The outgoing earth conductor of a 600 A busway plug, copper or aluminium strand up to 11 mm across, has to be clamped to the plug's painted steel case by a fitter working from the open front. Taking the hole for an M6 screw in the case's back as datum, the end wall is 24.5 mm away and the side wall 23.5 mm; the conductor arrives along the back, from the side opposite the end wall, and the M6 nut is tightened from the front. It must carry earth-fault current and hold its grip for years in a dry room at 40 °C, and 400 are needed a year.

The strand may be copper or aluminium, so I use tin-plated 6101-T6, a conductor alloy that suits both. The lug has the same L section all through. It is sawn in 20 mm lengths from an extrusion, and only the holes are machined.

The tang is 5 mm thick with a 6.4 mm hole. The block begins 11 mm from that hole, which leaves 5 mm beside the corners of the M6 nut. Tang and block both lie on the case, over 40 x 20 mm. But the case is painted, and paint insulates: a lug that lies on paint has no sure path to earth. So I ask the case's designer to have 46 x 26 mm masked before painting, from 12 mm on the end wall's side of the M6 hole to 34 mm on the other, and 13 mm to either side of the hole. That is 3 mm more than the lug all round, so that it lies flat on bare steel even when it sits slightly askew on its one screw.

The block is 20 mm long and 30 mm high. Its 11.5 mm bore runs along the back with its centre 11.5 mm up, so the drill passes 0.75 mm above the tang. An M10 set screw comes down from the front onto the strand. Above the bore it has 12.7 mm of thread, more than its own diameter, which matters in aluminium. Beside the bore 4.25 mm of wall remains.

CAD program (FreeCAD, mm):

```python
"""Earth lug."""

import FreeCAD as App
import Part
from FreeCAD import Vector

EARTH_TANG, EARTH_HOLE, EARTH_W, EARTH_H, EARTH_BORE, EARTH_BORE_Z, EARTH_SCREW_X = 5, 6.4, 20, 30, 11.5, 11.5, -21  # lug M6
EARTH_SECTION = [(9, 0), (9, EARTH_TANG), (-11, EARTH_TANG), (-11, EARTH_H), (-31, EARTH_H), (-31, 0)]


def hole(d, point, direction, reach=600):
    """Hole along the direction, as far as reach to both sides of the point."""
    return Part.makeCylinder(d / 2, 2 * reach, point - direction * reach, direction)


points = [Vector(x, -EARTH_W / 2, z) for x, z in EARTH_SECTION]
section = Part.Face(Part.makePolygon(points + points[:1]))
piece = section.extrude(Vector(0, EARTH_W, 0))

piece = piece.cut(hole(EARTH_HOLE, Vector(0, 0, 0), Vector(0, 0, 1)))
piece = piece.cut(hole(EARTH_BORE, Vector(0, 0, EARTH_BORE_Z), Vector(1, 0, 0)))
piece = piece.cut(hole(10, Vector(EARTH_SCREW_X, 0, EARTH_H), Vector(0, 0, 1), EARTH_H - EARTH_BORE_Z))

result = piece.removeSplitter()
Part.show(result)
```
